This cap closes the top of an 80 mm air cylinder, and the cylinder's accessories hang on it.

Heights from the barrel's end face, upward; sideways from the axis, positive toward the air port's side.
- Barrel: 80 mm bore, O-ring 76 x 2.
- The piston's flat face must stop 9 mm inside the barrel, at up to 3.6 kN.
- A 36 mm spear on the piston enters a lip seal 36 x 44 x 5 and goes on to +6 mm. The rod's end, with a 21 mm hexagon nut, reaches +21 mm.
- Four M8 tie rods on a 73 mm square end at +21.3 mm, in round nuts of 13 mm diameter, 17 mm long; preload 6.25 kN each.
- Port G3/8; M8 x 1 needle for the braking air, sealed by an O-ring 3.5 x 1.5 in a 6 mm bore. A bore circlip 8 x 0.8 stops the needle before the O-ring leaves its bore.
- Bracket on one adjoining side: two M6 at -22 and -2 mm, height 21.8 mm.
- Solenoid valve on the opposite side: two M3 at -0.5 and 14.5 mm, height 21.3 mm.
- Air up to 8 bar. 800 made yearly.

I turn and mill this from 94 mm square bar in 6061-T6; the number is too small for die casting.

The depth comes from the rod's end. A 37 mm gallery, 23 mm deep, clears it by 2 mm, and a thickness of 28 mm leaves 5 mm of metal above. At 8 bar that roof sees only about 8 N/mm².

The spigot is 9 mm high, so its end face is the piston's stop. A dish of 70 mm, 1.5 mm deep, leaves an outer rim to land on and lets air spread over the piston at once. On roughly 980 mm² the landing is below 4 N/mm².

The tie rod nuts sink into 14 mm bores, 17.5 mm deep, so the top stays flat. The 10.5 mm left under them carries the preload.

Port and needle drillings are straight and start from the same side. The M6 and M3 holes are blind, and stop well short of the gallery.

The part in build123d (millimetres):

```python
"""Head cap."""

from build123d import *

YOKE_Z = 204
YOKE_H = 53
ADAPTER_Z = YOKE_Z + YOKE_H
ADAPTER_T = 12.7
CYLINDER_D = 80
BARREL_L = 110
CAP_W, CAP_T, CAP_R, TIE_PITCH = 94, 28, 3, 73
BARREL_Z = ADAPTER_Z + ADAPTER_T + CAP_T
HEAD_Z = BARREL_Z + BARREL_L
CAP_SPIGOT_D, CAP_SPIGOT_H, DISH_D, DISH = CYLINDER_D - 0.1, 9, 70, 1.5
CAP_GROOVE = (76.8, 3, 5.65)  # root diameter, from, to: O-ring 76 x 2
GALLERY_D = 37
GALLERY = 20
HEAD_GALLERY = 23
CUSHION_GROOVE = (44, -0.5, 5.5)
G38 = (16.66, 1.337)
PORT_Y, PORT_Z, PORT_THREAD, PORT_DRILL, PORT_PASSAGE = -8, CAP_T / 2, 12.5, (15, 15), (8, 36)
NEEDLE_Y, NEEDLE_Z, BLEED_X, BLEED_D = 16, 8, 24.5, 2.5
NEEDLE_THREAD, NEEDLE_DRILL, NEEDLE_BORE, NEEDLE_PASSAGE = 10.5, (7, 12.5), (6, 26), (4, 42)  # diameter, depth
NEEDLE_LEAD = 0.85
CLIP_GROOVE = (8.4, -1.7, -0.8)
SLEEVE_SEAT = (14, 17.5)
UNIT_X = -18
UNIT_Z = 402.5
UNIT_SHOULDER = 16.5
BRACKET_Z = UNIT_Z + UNIT_SHOULDER
BRACKET_SCREWS = (-4, 16)
BRACKET_SCREW_Z = 10.5
VALVE_X = 7
VALVE_Z = 439
VALVE_SCREWS = (-7.5, 7.5)
VALVE_SCREW_Z = -10
BRACKET_TAP, VALVE_TAP = (6, 12.5, 5, 15), (3, 8.5, 2.5, 10.5)  # thread, its depth, drill, its depth
DOWN = (Align.CENTER, Align.CENTER, Align.MAX)
FRONT = Plane.YZ
NEAR, FAR = Plane.XZ, Plane((0, 0, 0), (-1, 0, 0), (0, 1, 0))
TIES = [(x * TIE_PITCH / 2, y * TIE_PITCH / 2) for x, y in ((1, 1), (-1, 1), (-1, -1), (1, -1))]
CAP_OUTLINE = [(CAP_SPIGOT_D / 2, 0), (CAP_SPIGOT_D / 2, CAP_SPIGOT_H - 1.5), (CAP_SPIGOT_D / 2 - 0.6, CAP_SPIGOT_H)]
CAP_INSIDE = [(DISH_D / 2, CAP_SPIGOT_H), (DISH_D / 2, CAP_SPIGOT_H - DISH), (GALLERY_D / 2, CAP_SPIGOT_H - DISH), (GALLERY_D / 2, -GALLERY)]


def turned(outline, bore=0, grooves=()):
    """A solid of revolution about z, closed at the bore, less outside grooves (root diameter, from, to)."""
    with BuildPart() as solid:
        with BuildSketch(Plane.XZ):
            with BuildLine():
                Polyline((bore / 2, outline[0][1]), *outline, (bore / 2, outline[-1][1]), close=True)
            make_face()
            for root, low, high in grooves:
                with Locations((root / 2, low)):
                    Rectangle(20, high - low, align=Align.MIN, mode=Mode.SUBTRACT)
        revolve(axis=Axis.Z)
    return solid.part


def disc(d, low, high):
    return Solid.make_cylinder(d / 2, high - low, Plane.XY.offset(low))


def drilled(*steps):
    """Stepped hole (diameter, depth) down from the current places."""
    for d, depth in steps:
        Cylinder(d / 2, depth, align=DOWN, mode=Mode.SUBTRACT)


def on(plane, x, y, z):
    return Pos(x, y, z) * plane.location


def end_cap():
    """The cap before it is mirrored, spigot up, with port, cushion seal groove and the needle's bypass."""
    lead_in = turned([(NEEDLE_DRILL[0] / 2, -NEEDLE_DRILL[1]), (NEEDLE_BORE[0] / 2, -NEEDLE_DRILL[1] - NEEDLE_LEAD)])
    with BuildPart() as cap:
        with BuildSketch():
            RectangleRounded(CAP_W, CAP_W, CAP_R)
        extrude(amount=-CAP_T)
        add(turned(CAP_OUTLINE, 0, [CAP_GROOVE]))
        add([turned(CAP_INSIDE), disc(*CUSHION_GROOVE)], mode=Mode.SUBTRACT)
        with Locations(on(FRONT, CAP_W / 2, PORT_Y, -PORT_Z)):
            drilled((G38[0], PORT_THREAD), PORT_DRILL, PORT_PASSAGE)
        with Locations(on(FRONT, CAP_W / 2, NEEDLE_Y, -NEEDLE_Z)):
            drilled((8, NEEDLE_THREAD), NEEDLE_DRILL, NEEDLE_BORE, NEEDLE_PASSAGE)
            add([disc(*CLIP_GROOVE), lead_in], mode=Mode.SUBTRACT)
        with Locations((BLEED_X, NEEDLE_Y, CAP_SPIGOT_H)):
            drilled((BLEED_D, CAP_SPIGOT_H + NEEDLE_Z))
    return cap.part


with BuildPart() as cap:
    add(end_cap().mirror(Plane.XY))
    add(disc(GALLERY_D, 0, HEAD_GALLERY), mode=Mode.SUBTRACT)
    with Locations(*[(x, y, CAP_T) for x, y in TIES]):
        drilled((8.5, CAP_T), SLEEVE_SEAT)
    with Locations(*[on(NEAR, UNIT_X + x, -CAP_W / 2, BRACKET_Z + BRACKET_SCREW_Z - HEAD_Z) for x in BRACKET_SCREWS]):
        drilled(BRACKET_TAP[:2], BRACKET_TAP[2:])
    with Locations(*[on(FAR, VALVE_X + x, CAP_W / 2, VALVE_Z + VALVE_SCREW_Z - HEAD_Z) for x in VALVE_SCREWS]):
        drilled(VALVE_TAP[:2], VALVE_TAP[2:])

result = cap.part
```
